Two identical plates, one above and one below, hold the two folding blades of a lifting rotor. Design the plate. Datum: the rotor's axis, with x toward the blades.

- The motor shaft's head, 21.96 mm across and 4 mm high, centres the lower plate.
- Blade pivots: shoulder screws, 10 mm across and 30 mm long in the shoulder, at x ±42. The shoulder spans both plates.
- The plates stand 22 mm apart.
- Four M5 screws at (±11, ±24) go down into the motor. Each passes through a round spacer, 10 mm outside and 25 mm long.
- With those screws out, the head must come off as one unit, spacers included.
- At full speed each blade pulls outward with 3 kN and bends upward with up to 44 N m.
- Outdoors, 8,000 plates a year.

A 30 mm shoulder less the 22 mm gap leaves 4 mm for each plate, so the material has to supply the strength. The lower plate takes half the pull plus the bending's share: 1.5 kN + 44 N m / 26 mm = 3.2 kN. On a 10 by 4 mm hole that is 80 MPa of bearing pressure, which 7075-T6 carries easily.

The outline is laser-cut from sheet. It is widest at the screws and narrows toward the pivots, where 14 mm of metal remains beyond each hole.

The 22 mm pilot, the pivot holes and the spacers' seats are then machined in one set-up, because an error between them would unbalance the rotor.

The spacers are 3 mm longer than the gap. Each stands in a seat 10.15 mm across and 1.5 mm deep in both plates, and so stays captive when the screws are drawn. The plate is anodised.

The part in build123d (millimetres):

```python
"""Rotor plate."""

from functools import cache
from build123d import *

CLEAR = {3: 3.4, 4: 4.5, 5: 5.5, 6: 6.6}  # clearance holes
SHAFT_HEAD = 22
PLATE_T = 4
PLATE_END_R = 19
PLATE_SIDE_R = 9
HUB_SCREW = (11, 24)
SPACER_SEAT, SPACER_SINK = 10.15, 1.5  # the spacers stand in both plates, so that the head comes off whole
PIVOT_R = 42
PIVOT_D = 10


def both_sides(points):
    """Points and their mirror images in x."""
    return [(s * p[0], *p[1:]) for p in points for s in (1, -1)]


def grid(dx, dy, x=0, y=0):
    return [(x + i * dx, y + j * dy) for i in (1, -1) for j in (1, -1)]


def rounded_outline(corners):
    """A face from corners (x, y, radius)."""
    with BuildSketch() as outline:
        Polygon(*[c[:2] for c in corners], align=None)
        for x, y, r in corners:
            if r:
                fillet(outline.vertices().sort_by_distance((x, y, 0))[0], r)
    return outline.sketch


PLATE_OUTLINE = [(i * x, j * y, r) for i, j in ((1, 1), (-1, 1), (-1, -1), (1, -1)) for x, y, r in [(PIVOT_R + PLATE_END_R, 13, PLATE_END_R - 1), (HUB_SCREW[0] + 4, HUB_SCREW[1] + 10, PLATE_SIDE_R)][::i * j]]


@cache
def make_rotor_plate():
    with BuildPart() as plate:
        with BuildSketch():
            add(rounded_outline(PLATE_OUTLINE))
            Circle(SHAFT_HEAD / 2, mode=Mode.SUBTRACT)
            with Locations(*both_sides([(PIVOT_R, 0)])):
                Circle(PIVOT_D / 2, mode=Mode.SUBTRACT)
            with Locations(*grid(*HUB_SCREW)):
                Circle(CLEAR[5] / 2, mode=Mode.SUBTRACT)
        extrude(amount=PLATE_T)
        with Locations(*[(*at, PLATE_T) for at in grid(*HUB_SCREW)]):
            Hole(SPACER_SEAT / 2, SPACER_SINK)
    return plate.part


result = make_rotor_plate()
```
